Surplus nylon powder, still hot from a printer's chamber, falls down an upright chute into a bin, while a blower draws nitrogen out of the same chute; this part forms the chute's right side and rear end, and a counterpart the left side and front. Seen from the centre of the chute's lower end, both the plate it stands on and the one 503 mm higher have an opening of 30 × 350 mm (the long way front to rear) with 1.5 mm corners, and a suction pipe of 25 mm outside and 22 mm inside leaves the rear end squarely, on the middle line and 236 mm up. The joints must be tight to the room at up to 20 mbar, powder must find no ledge to settle on, and the output is 300 printers a year.

With one fold, a sheet makes a long side and an end, and two such angles close the chute with only two upright seams. The seams lie at opposite corners, where the sheets meet edge to edge and leave an open groove for the TIG weld, reached from outside.

The inner faces are flush with the 30 × 350 mm openings, and the fold's inside radius is their 1.5 mm. At the two seams, front right and rear left, the chute's corners are square, though, and 1.5 mm corners in the lower plate would stand 1.5 × (√2 − 1) = 0.6 mm into them, as two small ledges. I have therefore asked the lower plate's designer to make these two corners of its opening square instead; powder then falls past both plates without meeting a ledge. The upper plate keeps its rounded corners, which only overhang the chute's.

I use 1.5 mm 304, laser-cut. At 20 mbar the long side, taken as a simple strip, sees at most 0.002 × 350² / 8 ÷ (1.5² / 6) = 82 MPa, well below yield.

The hole for the suction is 22 mm, the pipe's own bore. Its edge lies only 2.5 mm from the start of the fold, and folding would pull it out of round, so the laser cuts a 10 mm pilot hole, which is opened to 22 mm after folding. The pipe is welded on from outside and doesn't stick into the falling powder. Its 25 mm fits on the flat of the end wall, just clear of the fold. The chute is passivated after welding.

The part in CadQuery (millimetres):

```python
"""Suction chute half. x points right and y to the rear from the chute's middle; z = 0 is the printer's floor, 524 below the chute's lower end."""

import cadquery as cq

SKIN = 1.5
DECK_Z = 1032
OVERFLOW = (30, 350)

BIN_Z = (195, 515)
BIN_TOP, BIN_SEAL, CHUTE_FLANGE = BIN_Z[1] + 2, (8, 4), 3
SEAL_TOP = BIN_TOP + BIN_SEAL[1]
CHUTE_Z = (SEAL_TOP + CHUTE_FLANGE, DECK_Z - 2 - CHUTE_FLANGE)
SUCTION_Z = 760


def chute_half():
    x, y = OVERFLOW[0] / 2, OVERFLOW[1] / 2
    return (
        cq.Workplane("XY", origin=(0, 0, CHUTE_Z[0]))
        .moveTo(x, -y)
        .lineTo(x, y - SKIN)
        .tangentArcPoint((x - SKIN, y), relative=False)
        .lineTo(-x, y)
        .lineTo(-x, y + SKIN)
        .lineTo(x - SKIN, y + SKIN)
        .tangentArcPoint((x + SKIN, y - SKIN), relative=False)
        .lineTo(x + SKIN, -y)
        .close()
        .extrude(CHUTE_Z[1] - CHUTE_Z[0])
    )


suction_hole = (
    cq.Workplane("XZ", origin=(0, OVERFLOW[1] / 2, 0))
    .center(0, SUCTION_Z)
    .circle(22 / 2)
    .extrude(-SKIN)
)

result = chute_half().cut(suction_hole)
```
